Your part is the end of a vacuum nozzle that touches the LED. The LED's flat body is at least 10 mm across; its lens, up to 6.5 mm wide and 4 mm high, must stay untouched.

Take the pickup face as zero. A steel spigot comes down from a flange whose underside is at 9.5. The spigot is Ø5.8 for its first 1.3 mm, where epoxy goes, then Ø6.04, and ends at 4.7. It must centre you, and its Ø3.2 through bore brings the vacuum.

Hold at least 2 N at 60 kPa below atmosphere. Landing presses the face with up to 3 N. For the first 8 mm stay within Ø11, and weigh under 1 g. Static must drain through you to the spigot. A camera sees you from below, so be dark. You will meet flux, isopropyl alcohol and 15 to 40 °C. The run is 2,000 a year, with no money for a mould.

Dissipative PEEK drains the charge, is black and stands flux and alcohol. At about 0.5 g it also keeps the mass down; the same shape in steel would weigh 3 g. Without a mould, it is turned from rod.

The rim is 9 mm outside, so it stays on the 10 mm body, and 7.5 mm inside, 0.5 mm clear of the lens all round. The cup is 4.5 mm deep, also 0.5 mm clear. Its 44 mm² at 60 kPa hold 2.65 N. At 3 N the rim's 19 mm² sees under 0.2 MPa.

Above the rim the outside widens over 3.5 mm to a 10 mm body, which leaves 2 mm of wall round the socket. The socket is 6 mm, a 0.04 mm press on the spigot, with a 0.3 mm chamfer to start it. Rim, cup and socket are cut in one chucking, so the rim runs true to the spigot.

CAD program (build123d, mm):

```python
"""Tip."""

from build123d import *

LEAD_IN = 0.3  # chamfer where a fit starts
ROOT_R = 0.2  # turned inside corners
TIP_D, TIP_L = 10, 9.5
RIM_D, TAPER_H = 9, 3.5
CUP_D, CUP_H = 7.5, 4.5  # clears an LED's lens
SOCKET_D = 6


def half_section(*corners):
    """The outline to be revolved, from (diameter, height) corners."""
    return make_face(Wire.make_polygon([(d / 2, z) for d, z in corners]).edges())


def rings(piece, *corners):
    """The circular edges at (diameter, height) corners."""
    return [edge for edge in piece.edges().filter_by(GeomType.CIRCLE) for d, z in corners
            if abs(edge.radius - d / 2) + (edge.arc_center - Vector(0, 0, z)).length < 1e-4]


with BuildPart() as tip:
    with BuildSketch(Plane.XZ):
        half_section((CUP_D, 0), (RIM_D, 0), (TIP_D, TAPER_H), (TIP_D, TIP_L), (SOCKET_D, TIP_L),
                     (SOCKET_D, CUP_H), (CUP_D, CUP_H))
    revolve(axis=Axis.Z)
    chamfer(rings(tip, (SOCKET_D, TIP_L)), LEAD_IN)
    fillet(rings(tip, (CUP_D, CUP_H)), ROOT_R)

result = tip.part
```
